- The sprung link between a fixed socket and a plug-in pin: 200 A continuous, 5 kA for 20 ms.
- Datum: the socket's mouth, x = 0, +x inwards.
- Socket: bore 9.4 from the mouth to x = 14.5, then a shoulder down to 8.4. A ring with an 8.5 hole closes the mouth at x = −0.1 after fitting.
- Pin: silver-plated, 8 in diameter, coming in to x = 8.5; its last 0.6 mm tapers to 7.6. A 7.6 plastic cap goes ahead of it.
- The pin may sit 0.17 off the axis: 0.1 from the plug's play in the receptacle, and 0.07 from the socket's play in the plug.
- 200 matings, and push-on force matters: the whole plug may take 75 N.
- Must keep its spring at 125 °C.
- 100,000 a year.

Plain copper would lose its spring at 125 °C, so I use beryllium copper strip, 0.3 thick and silver plated. It is blanked in a press, then a multi-slide bows the leaves and rolls it up.

Sixteen leaves, 1.4 wide, share the current at 12.5 A each. They bow in to a 7.7 waist, which lets the cap through and is spread 0.15 mm a side by the pin. I estimate about 4 N a leaf, to be tested.

With the pin pushed its full 0.17 off the axis, the spread is 0.02 short on one side and up to three leaves lift off. The other thirteen then carry about 15.4 A each, so the heating test must be run with the plug pulled sideways too. The leaves opposite are spread 0.32, which bends them to about 900 MPa, so the strip must be age-hardened to a yield of about 1,100 MPa.

A 2.5 mm band at the inner end, open at a 0.4 mm seam, springs against the bore and holds the cage. The leaves' other ends are free feet that slide on the bore as the leaves flatten, and they feed current in as well.

The waist lies 9 mm from the band's end, at x = 5.5. The pin's full diameter runs 2.4 mm past it, which wipes the silver clean.

The part in CadQuery (millimetres):

```python
"""Contact cage. A slotted strip, rolled up: its band grips the bore, and its leaves bow in to a waist under the pin's size.
Here x = 0 is the band's inner end, at x = 14.5 in the socket, and +x runs out toward the mouth."""

import cadquery as cq
import math

SLEEVE_BORE = 9.4
CAGE_T, CAGE_WAIST, CAGE_BEND_R, CAGE_SEAM, LEAVES, LEAF_W = 0.3, 7.7, 0.6, 0.4, 16, 1.4
CAGE_BAND, CAGE_WAIST_X, CAGE_FOOT_X, CAGE_L = 2.5, 9, 13.5, 14.3  # from its rear end
CAGE_D = SLEEVE_BORE + 0.04
CAGE_BEND_D = CAGE_D - 2 * (CAGE_T + CAGE_BEND_R)  # over the centres of the bends
CAGE_FLAT = CAGE_BEND_D / 2 * math.cos(math.pi / LEAVES) + CAGE_BEND_R


def prism(bend_r):
    """A solid prism as long as the band, with a flat for each leaf and rounded corners."""
    return (
        cq.Workplane("YZ")
        .polygon(LEAVES, CAGE_BEND_D)
        .offset2D(bend_r)
        .extrude(CAGE_BAND)
        .rotate((0, 0, 0), (1, 0, 0), 180 / LEAVES)
    )


path = [(CAGE_BAND, CAGE_FLAT), (CAGE_WAIST_X, CAGE_WAIST / 2), (CAGE_FOOT_X, CAGE_FLAT), (CAGE_L, CAGE_FLAT)]

seam = (
    cq.Workplane("XY")
    .box(CAGE_BAND, 4 * CAGE_T, CAGE_SEAM)
    .translate((CAGE_BAND / 2, CAGE_FLAT, 0))
    .rotate((0, 0, 0), (1, 0, 0), 90 - 180 / LEAVES)
)
leaf = (
    cq.Workplane("XZ")
    .polyline(path + [(x, r + CAGE_T) for x, r in path[::-1]])
    .close()
    .extrude(LEAF_W / 2, both=True)
)

result = prism(CAGE_BEND_R + CAGE_T).cut(prism(CAGE_BEND_R)).cut(seam)
for n in range(LEAVES):
    result = result.union(leaf.rotate((0, 0, 0), (1, 0, 0), n * 360 / LEAVES))
```
